A camera head tilts 90° either way in a fork, on two trunnions. This one also lets the head's lead through; 100 a year.

Distances in mm from the head's middle, outward:
- head wall with a 10 hole, from 21 to 27
- pressure seal for a 12 shaft, 28.3 to 31.3, already in the fork; its free lips are 11.2 across
- flanged ball bearing 12 × 18 × 4, 31.5 to 35.5, fitted to the trunnion beforehand
- ring magnet with a 13.65 bore, 1 thick, starting at 35.8, which turns with the head
- outer cover's inside face at 39

The trunnion goes in from outside, with the head in place, and must be tight and sealed in the head. The lead is a loose bundle 1.8 across; its plug needs a 7 mm way. It twists with every tilt, so nothing may chafe it. A knock can put 100 N on the trunnion.

Everything here is round about one axis, so the trunnion is turned from stainless 303 bar.

From the inside out it grows in steps, so that it can go in from outside. A 10.04 seat presses into the head with sealant, and a small shoulder stops it at 27. Next, a cone from 10.9 to 12.01 starts inside the seal's free lips and opens them at 23°, so they aren't folded back. A 12.01 journal carries seal and bearing, and a 13.6 collar holds the bearing and centres the magnet. It ends at 37, 2 short of the cover.

The 7 bore leaves a wall of 1.5 at the seat. With 100 N at the bearing, 6.5 away, that section sees about 9 MPa. The bore is reamed, and its mouths are rounded by 1 at the head and 2.5 outside, where the lead turns off. Tumbling smooths what the lead touches.

The model, in CadQuery:

```python
"""Wire trunnion."""

import cadquery as cq

HEAD_HALF = 27
GEAR_FLOOR = 35.5

TRUNNION_SEAT, TRUNNION_END, TRUNNION_D, TRUNNION_COLLAR = 10, 21.5, 12.01, 13.6  # k6 for the bearing; set into the head with sealant
TRUNNION_CONE = (10.9, 1.3)  # it begins inside the seal's free lips of 11.2, and opens them at 23 degrees
TRUNNION = [(TRUNNION_SEAT / 2 - 0.3, TRUNNION_END), (TRUNNION_SEAT / 2 + 0.02, TRUNNION_END + 0.5), (TRUNNION_SEAT / 2 + 0.02, HEAD_HALF), (TRUNNION_CONE[0] / 2, HEAD_HALF),
            (TRUNNION_D / 2, HEAD_HALF + TRUNNION_CONE[1]), (TRUNNION_D / 2, GEAR_FLOOR), (TRUNNION_COLLAR / 2, GEAR_FLOOR)]
WIRE_BORE, WIRE_END, WIRE_MOUTHS = 7, GEAR_FLOOR + 1.5, (1, 2.5)
WIRE_TRUNNION = [(WIRE_BORE / 2, TRUNNION_END), *TRUNNION, (TRUNNION_COLLAR / 2, WIRE_END - 0.3), (TRUNNION_COLLAR / 2 - 0.3, WIRE_END), (WIRE_BORE / 2, WIRE_END)]

trunnion = cq.Workplane("XZ").polyline(WIRE_TRUNNION).close().revolve(360, (0, 0, 0), (0, 1, 0))
for end, radius in zip(("<Z", ">Z"), WIRE_MOUTHS):
    trunnion = trunnion.faces(end).edges(cq.selectors.RadiusNthSelector(0)).fillet(radius)

result = trunnion
```
